Two openings cross the insulation of a laboratory refrigerator, a drain in the chamber floor and a port in the roof for a customer's probe up to 10 mm across; one part is to line both. Measured down from the seat of its rim, the drain passes a 19.4 mm hole at the seat and a 17.6 mm hole in the base, whose underside is at 81.5 mm; the port passes the same two sizes, with the ceiling's underside at 83 mm. The floor is recessed 1.5 mm round the drain, with a flat 48 mm across, and the rim must finish level with it. A rubber plug with two ribs 12.7 mm across, 3 and 7 mm below the rim's top, closes either opening and has a 24 mm head. Foam is poured round the part, which later meets rinse water and 70% ethanol. At two per cabinet we need 4,000 a year.

One moulding fits both places because the holes at each end are the same. ABS conducts little heat through the wall, and moulding gives the rim and the tapered tube in one shot.

The bore is 12 mm at the top, which passes a 10 mm probe and squeezes the plug's ribs by about 0.3 mm a side. It widens to 13.6 mm at the bottom, so the core pin draws out downward and drain water meets no step. The outside narrows from 19 to 17.4 mm, which lets the sleeve drop through the large hole and nearly fill the small one, where foam could escape.

It reaches 84 mm below its seat, 2.5 mm past the base, so drips fall clear of the steel, and 1 mm past the ceiling. The rim is 46 mm across and 1.5 mm thick, so in the floor's recess it lies level with the floor. How ABS stands ethanol while the plug stretches it is still to be tested.

CAD program (CadQuery, mm):

```python
"""Port sleeve."""

import cadquery as cq

DISH_D = 48
DISH_H = 1.5
PORT_D = 12
SLEEVE_D = 19
SLEEVE_END = 17.4
SLEEVE_L = 84


def turned(*profile):
    return cq.Workplane("XZ").polyline(profile).close().revolve(360, (0, 0, 0), (0, 1, 0))


draft, flange = (SLEEVE_D - SLEEVE_END) / 2, DISH_D / 2 - 1

result = turned(
    (PORT_D / 2, DISH_H),
    (PORT_D / 2 + draft, -SLEEVE_L),
    (SLEEVE_D / 2 - draft, -SLEEVE_L),
    (SLEEVE_D / 2, 0),
    (flange, 0),
    (flange, DISH_H),
)
```
